A racing quadcopter carries two upright side frames that guard its boards and hold its camera; we need 1,200 a year. Measure from the deck's centre, rear positive, as (along, up) in mm. Each frame stands in two deck sockets, 5 mm across and 1.2 mm deep, at ±23.5 along and 11.5 from the centreline; M3 screws come up through them to 7.6 mm above the deck. Cross-ties 6 mm in diameter meet its inner face, 9.5 mm from the centreline, at (24, 27) and (-8, 30), each on an M3 screw with a 5.7 mm head. The camera's M2 side screw must clamp anywhere from (-24, 21) to (-33, 23). Boards 36 mm square and 20 mm high, centred, pass through it. Propellers of 127 mm turn about axes 70.7 mm out and 70.7 mm fore and aft. An upside-down landing in wet grass puts 100 N on its top.

The boards are wider than the pair of frames, so each one is an arch: two feet 40 mm apart, posts and a top bar, with a guard loop ahead for the camera. I cut it from 5 mm 6061-T6 plate, mill it to 4 mm above the feet and anodise it. The feet keep 5 mm because an M3 thread up a 4 mm edge leaves only 0.5 mm of wall; here it is 1 mm.

The top bar is 3 mm deep. Pinned over 45 mm, it sees 100 × 45 / 4 / 6 = 188 MPa, below the yield of about 240 MPa.

Spigots 4.8 mm across drop into the sockets and take side blows off the screws. Their threads run 9.5 mm deep, past the screw tips. A slot 2.2 mm wide gives the camera screw its full travel. The nose stops at 39 mm, which leaves 1.9 mm to the propeller. The piece is symmetric about its mid-plane, so it fits either side.

CAD program (CadQuery, mm):

```python
"""Rail."""

from math import atan2, cos, degrees, hypot, radians, sin, tan
import cadquery as cq

THREAD_D = 3
THREAD_PITCH = 0.5
TAP_DRILL_D = THREAD_D - THREAD_PITCH
CLEARANCE_D = 3.2               # through the rails
SOCKET_D = 5                    # in the deck, for the spigots of the rails' feet
LEAD_IN = 0.3                   # of sockets and spigots
EDGE_BREAK = 0.2                # of the holes for the cross-ties' screws
THREAD_MOUTH_D = 3.3
RAIL_T = 4
REAR_STANDOFF = (24, 27)
MID_STANDOFF = (-8, 30)
EYE_R = 3                       # metal round a standoff's screw
SHOULDER_R = 9
NOSE = (-39, 21)
NOSE_R = 4
BROW_ANGLE = 50
FOOT_L = 7                      # feet are screwed from below
FOOT_Y = REAR_STANDOFF[0] + EYE_R - FOOT_L / 2
FOOT_T = 5                      # a boss on each flank leaves 1 mm of wall beside the thread
FOOT_H = 9
FOOT_TAPER = 1
SPIGOT_D = SOCKET_D - 0.2       # the play takes up the tolerances of rails and standoffs
SPIGOT_H = 1
FOOT_THREAD_L = 9.5             # from the end of the spigot
FOOT_DRILL_L = 11
DRILL_POINT = 140
BAR_W = 3                       # top bar and rear post, round an arch for the stack
ARCH_R = 3.5
ARCH_REAR_R = 9
BLEND_ANGLE = 35                # of the steps in the arch
POST_W = 4                      # the front post
GUARD_W = 2.5                   # the loop round the nose window
WINDOW_R = 1.75
CAMERA_SLOT = [(-24, 21), (-33, 23)]
CAMERA_SLOT_W = 2.2
CAMERA_WALL = 1.5               # between slot and window
STANDOFFS = [REAR_STANDOFF, MID_STANDOFF]


def rounded_polygon(corners):
    """A face through corners (x, y, radius); a radius of 0 leaves the corner sharp."""
    points = [(x, y) for x, y, _ in corners]
    shape = cq.Sketch().polygon(points + points[:1])
    for x, y, radius in corners:
        if radius:
            shape = shape.vertices(cq.selectors.NearestToPointSelector((x, y, 0))).fillet(radius).reset()
    return shape


def rail_outlines():
    """The rail's outline and its nose window, with x along the frame and y above the base."""
    rake = atan2(MID_STANDOFF[1] - REAR_STANDOFF[1], REAR_STANDOFF[0] - MID_STANDOFF[0])
    brow, blend = radians(BROW_ANGLE), radians(BLEND_ANGLE)

    def top(x, below=0):
        return MID_STANDOFF[1] + (EYE_R - below) / cos(rake) - (x - MID_STANDOFF[0]) * tan(rake)

    def under_eye(along, depth):
        """A place measured from the middle eye, along the top bar and down from it."""
        return (MID_STANDOFF[0] + along * cos(rake) - depth * sin(rake),
                MID_STANDOFF[1] - along * sin(rake) - depth * cos(rake))

    def on_brow(height, inside=0):
        return NOSE[0] + NOSE_R + (inside - NOSE_R) / sin(brow) + (height - NOSE[1]) / tan(brow)

    outer, inner = FOOT_Y + FOOT_L / 2, FOOT_Y - FOOT_L / 2
    ankle, post, chin = inner + FOOT_TAPER, outer - BAR_W, NOSE[1] - NOSE_R
    shoulder = on_brow(NOSE[1]) + (top(on_brow(NOSE[1])) - NOSE[1]) / (tan(brow) + tan(rake))
    eye_depth, bar_depth = EYE_R / cos(blend), BAR_W - EYE_R
    eye_reach = (eye_depth - bar_depth) / tan(blend)
    outline = rounded_polygon([
        (outer, 0, 0),
        (outer, top(outer), EYE_R),
        (shoulder, top(shoulder), SHOULDER_R),
        (on_brow(chin), chin, NOSE_R),
        (-ankle - POST_W, chin, ARCH_R),
        (-outer, 0, 0),
        (-inner, 0, 0),
        (-ankle, FOOT_H, ARCH_R),
        (-ankle, top(-ankle, BAR_W), ARCH_R),
        (*under_eye(-eye_reach, bar_depth), ARCH_R),
        (*under_eye(0, eye_depth), EYE_R),
        (*under_eye(eye_reach, bar_depth), ARCH_R),
        (post, top(post, BAR_W), ARCH_REAR_R),
        (post, FOOT_H + (post - inner) / tan(blend), ARCH_R),
        (ankle, FOOT_H + FOOT_TAPER / tan(blend), EYE_R),
        (inner, 0, 0),
    ])
    back = -ankle - GUARD_W
    sill_back, sill_front = (height + CAMERA_SLOT_W / 2 + CAMERA_WALL for _, height in CAMERA_SLOT)
    lintel = top(back, GUARD_W)
    window = rounded_polygon([
        (back, sill_back, WINDOW_R),
        (back, lintel, WINDOW_R),
        (on_brow(lintel, GUARD_W), lintel, ARCH_R),
        (on_brow(sill_front, GUARD_W), sill_front, WINDOW_R),
    ])
    return outline, window


def plate(sketch, thickness):
    """A plate with its middle on the XY plane."""
    return cq.Workplane("XY", origin=(0, 0, -thickness / 2)).placeSketch(sketch).extrude(thickness)


def camera_slot():
    (x0, y0), (x1, y1) = CAMERA_SLOT
    length = hypot(x1 - x0, y1 - y0) + CAMERA_SLOT_W
    return (
        cq.Workplane("XY", origin=(0, 0, -RAIL_T))
        .center((x0 + x1) / 2, (y0 + y1) / 2)
        .slot2D(length, CAMERA_SLOT_W, degrees(atan2(y1 - y0, x1 - x0)))
        .extrude(2 * RAIL_T)
    )


mouth = (THREAD_MOUTH_D - THREAD_D) / 2
drill_tip = TAP_DRILL_D / 2 / tan(radians(DRILL_POINT / 2))
outline, window = rail_outlines()

rail = (
    plate(outline, RAIL_T)
    .cut(plate(window, 2 * RAIL_T))
    .cut(camera_slot())
    .faces(">Z").workplane(origin=(0, 0, 0))
    .pushPoints(STANDOFFS)
    .hole(CLEARANCE_D)
)
rail = (
    rail.edges("%CIRCLE")
    .filter(lambda e: abs(e.radius() - CLEARANCE_D / 2) < 1e-4)
    .chamfer(EDGE_BREAK)
)

feet = plate(outline, FOOT_T).intersect(cq.Workplane("XY").box(3 * FOOT_Y, 2 * FOOT_H, 2 * FOOT_T))
rail = rail.union(feet)

for x in (-FOOT_Y, FOOT_Y):
    end = cq.Workplane("XY", origin=(x, -SPIGOT_H, 0))
    spigot = (
        end.polyline([(0, 0), (SPIGOT_D / 2 - LEAD_IN, 0), (SPIGOT_D / 2, LEAD_IN), (SPIGOT_D / 2, SPIGOT_H),
                      (0, SPIGOT_H)])
        .close()
        .revolve(360, (0, 0, 0), (0, 1, 0))
    )
    thread = (
        end.polyline([(0, 0), (THREAD_MOUTH_D / 2, 0), (THREAD_D / 2, mouth), (THREAD_D / 2, FOOT_THREAD_L),
                      (TAP_DRILL_D / 2, FOOT_THREAD_L), (TAP_DRILL_D / 2, FOOT_DRILL_L),
                      (0, FOOT_DRILL_L + drill_tip)])
        .close()
        .revolve(360, (0, 0, 0), (0, 1, 0))
    )
    rail = rail.union(spigot).cut(thread)

result = rail
```
